Lower half of a small housing that holds a vibrator on a fingernail. Fifty a year; sweaty hands.

Datum: cloth under the housing's centre, y to the fingertip, z outward.

- Vibrator: 8 mm diameter, 3.2 mm high, axis at y 3.5; 0.7 N at 235 Hz along z. Its 3 mm wide terminal tab points to −y, where two wires are soldered. It is glued to this part's floor.
- Cap: meets this part at z 3.25; outline 19 × 10 mm, corners 2 mm.
- Strain relief: rubber, on the cap's joint plane. Neck 3.2 mm diameter, 1.5 mm long, from y −9.5; then a flange 4.6 wide, 3.4 high, 1 mm long, which must not turn. Right behind the flange, a brass ferrule on the cable, 1.5 mm long with a 3.4 mm rim.
- Holder: its plate is at z 0.8. Sprung jaws, y −0.7 to 7.7, stand 9.6 mm apart. Beads on them, 1.6 mm long at y 0.1 and 6.9 and sloped on top, leave 8.2 mm and must be spread as the housing is pressed straight down. They then grip the cap.

Between the vibrator and the jaws there is under a millimetre a side, so this needs fine, accurate walls. I print it in tough resin, flat underside on the platform.

The part fills z 0.8 to 3.25. Its floor is 0.7 mm, which keeps the vibrator close to the nail. The seat is 8.2 mm across, 0.1 mm clear all round, with a small lead-in. Both sides are recessed 0.3 mm where the jaws lie, which leaves a 0.6 mm wall beside the vibrator, and 0.5 mm at the lead-in.

Behind the seat a 6.4 mm wide room takes the ferrule, the solder joints and slack wire. A 4.8 mm slot keeps the flange from turning. The 1.5 mm rear wall has half of a 3.0 mm hole, so the 3.2 mm rubber neck is squeezed against sweat when the cap is bonded on.

At each bead the lower edge is chamfered, from 8.3 mm across at the bottom to the full 9.4 mm, and this wedges the jaws open on the way down. The bottom is 0.05 mm a side wider than the gap between the beads, so it starts on their sloped tops.

CAD program (build123d, mm):

```python
"""Pod base."""

import math
from build123d import *

NECK_L = 1.5
NECK_SEAT_D = 3.0
FLANGE_W = 4.6
FLANGE_L = 1.0
POD_L, POD_W, POD_H, POD_CORNER, POD_EDGE = 19, 10, 5.8, 2, 1.2
POD_FLOOR, POD_ROOM, SOLDER_ROOM_W = 0.7, 3.5, 6.4  # under the vibrator, the height of its chamber, and the width of the room behind it
HOLDER_T = 0.8
JAW_L = 8.4
JAW_RECESS = 0.3
JAW_PLAY = 0.15
BEAD_L, BEAD_Z, BEAD_ANGLE, BEAD_ROOM = 1.6, 3.4, 30, 0.2  # the ramps that the beads bear on begin at this height and lean so
BEAD_CATCH = 0.35
FIT, LEAD_IN = 0.1, 0.3  # play a side between resin pieces and what they seat, and also the size of this seat's lead-in; LEAD_IN is only the default of lead_in()
LRA_D = 8
LRA_Y = 3.5
LRA_Z = HOLDER_T + POD_FLOOR
POD_SPLIT = LRA_Z + POD_ROOM / 2  # the seam, on the cable's axis
WAIST = POD_W / 2 - JAW_RECESS
BEADS_Y = [LRA_Y + way * (JAW_L - BEAD_L) / 2 for way in (-1, 1)]


def ramp(x, inward=0.0):
    """The point at x on the ramp of a bead's pocket, moved inward."""
    return x - inward, BEAD_Z + (WAIST - x) / math.tan(math.radians(BEAD_ANGLE))


def lead_in(d, z, way=1, size=LEAD_IN):
    """Chamfers the mouth at z of a hole that runs up from there, or down."""
    with Locations(Pos(0, 0, z) * Rot(0 if way > 0 else 180, 0, 0)):
        Cone(d / 2 + size, d / 2, size, align=(Align.CENTER, Align.CENTER, Align.MIN), mode=Mode.SUBTRACT)


def pod_shell():
    """The whole pod, before it is split: vibrator seat, solder room, cable entry, and the recesses for the holder's jaws and beads."""
    with BuildPart() as pod:
        with BuildSketch(Plane.XY.offset(HOLDER_T)):
            RectangleRounded(POD_W, POD_L, POD_CORNER)
        extrude(amount=POD_H - HOLDER_T)
        fillet(pod.edges().group_by(Axis.Z)[-1], POD_EDGE)
        with BuildSketch(Plane.XY.offset(LRA_Z)):
            with Locations((0, LRA_Y)):
                Circle(LRA_D / 2 + FIT)
            with Locations((0, NECK_L - POD_L / 2)):
                Rectangle(FLANGE_W + 2 * FIT, POD_L / 2, align=(Align.CENTER, Align.MIN))
            with Locations((0, NECK_L + FLANGE_L - POD_L / 2)):
                Rectangle(SOLDER_ROOM_W, POD_L / 2, align=(Align.CENTER, Align.MIN))
        extrude(amount=POD_ROOM, mode=Mode.SUBTRACT)
        with Locations((0, -POD_L / 2, POD_SPLIT)):
            Cylinder(NECK_SEAT_D / 2, 4 * NECK_L, rotation=(90, 0, 0), mode=Mode.SUBTRACT)
        with BuildSketch(Plane.XZ.offset(-LRA_Y)):
            Polygon((WAIST, 0), (POD_W, 0), (POD_W, 2 * POD_H), (WAIST, 2 * POD_H), align=None)
            mirror(about=Plane.YZ)
        extrude(amount=JAW_L / 2 + JAW_PLAY, both=True, mode=Mode.SUBTRACT)
        floor = WAIST - BEAD_CATCH - BEAD_ROOM
        for y in BEADS_Y:  # each bead's pocket, and the chamfer under it that spreads the jaw
            with BuildSketch(Plane.XZ.offset(-y)):
                Polygon(ramp(POD_W / 2), (POD_W / 2, 2 * POD_H), (floor, 2 * POD_H), ramp(floor), align=None)
                Polygon((floor, HOLDER_T), (POD_W / 2, HOLDER_T), (POD_W / 2, POD_SPLIT - HOLDER_T), align=None)
                mirror(about=Plane.YZ)
            extrude(amount=BEAD_L / 2 + JAW_PLAY, both=True, mode=Mode.SUBTRACT)
    return pod.part


with BuildPart() as base:
    add(pod_shell())
    split(bisect_by=Plane.XY.offset(POD_SPLIT), keep=Keep.BOTTOM)
    with Locations((0, LRA_Y)):
        lead_in(LRA_D + 2 * FIT, POD_SPLIT, -1, FIT)

result = base.part
```
